- Job: keep draughts out of a warm chamber when its drawer is shut. Each incubator has three such drawers, and 300 incubators are built a year, so 900 gaskets.
- It sits in a groove in the rear face of the drawer's front. The groove's inner wall is 115 x 24 mm with 4 mm corner radii; the groove is 4 mm wide and 3 mm deep.
- It seals on a flat frame round a mouth of 114 x 23.2 mm, centred on the groove within 0.4 mm. When the drawer is shut, the front's rear face touches this frame.
- The drawer's latch leaves only about 4 N to press the gasket, all round.
- Front and frame shake together, so the seal does not rub while the machine runs.
- Air at 30 to 60 C, up to 90 C after a fault. Spills, and wiping with 70% ethanol.

With 4 N for the whole ring, the seal has to bend and not be squeezed. A solid strip 1.25 mm wide, pressed by 0.3 mm, would need about 1.7 MPa x 0.3 / 3.3 x 344 mm² = 53 N, and the drawer would stay ajar.

- **Leaning lip.** It is 0.87 mm thick and 3.3 mm long. Square to itself its stiffness is 1.7 x 280 x 0.87³ / (4 x 3.3³) = 2.2 N/mm. It leans 46 degrees, so pressing it by 0.3 mm takes 0.3 x 2.2 / sin² 46° = 1.3 N.
- **Height 3.3 mm.** The lip stands 0.3 mm out of the groove.
- **Lean of 2.4 mm, outward.** The lip lands on the flat frame; leaning inward from this foot, it would run into the groove's inner wall. The groove still has room for it to spread.
- **Foot 1.25 mm wide, 1 mm upright.** It fits round the groove's inner wall, which centres it for gluing.

EPDM of 40 Shore A stands the heat and ethanol. It is pressed as a closed ring, without joints. Both sides flare the same way, so a plain core and cavity part straight.

The model, in CadQuery:

```python
"""Gasket."""

import cadquery as cq

GASKET_W = 115
GASKET_H = 24
GASKET_R = 4
GASKET_FOOT, GASKET_LIP, GASKET_LEAN, GASKET_T = 1, 1.25, 2.4, 3.3  # its lip is bent back by 0.3 with about 1 N


def gasket_line(out):
    """The line that runs so far outside the groove's inner wall."""
    return (
        cq.Sketch()
        .rect(GASKET_W + 2 * out, GASKET_H + 2 * out)
        .vertices()
        .fillet(GASKET_R + out)
        .reset()
    )


def gasket_side(out):
    """All within one side of the gasket: an upright foot, and a lip that leans outward."""
    return (
        cq.Workplane("XY")
        .placeSketch(
            gasket_line(out),
            gasket_line(out).moved(cq.Location(cq.Vector(0, 0, GASKET_FOOT))),
            gasket_line(out + GASKET_LEAN).moved(cq.Location(cq.Vector(0, 0, GASKET_T))),
        )
        .loft(ruled=True)
    )


result = gasket_side(GASKET_LIP).cut(gasket_side(0))
```
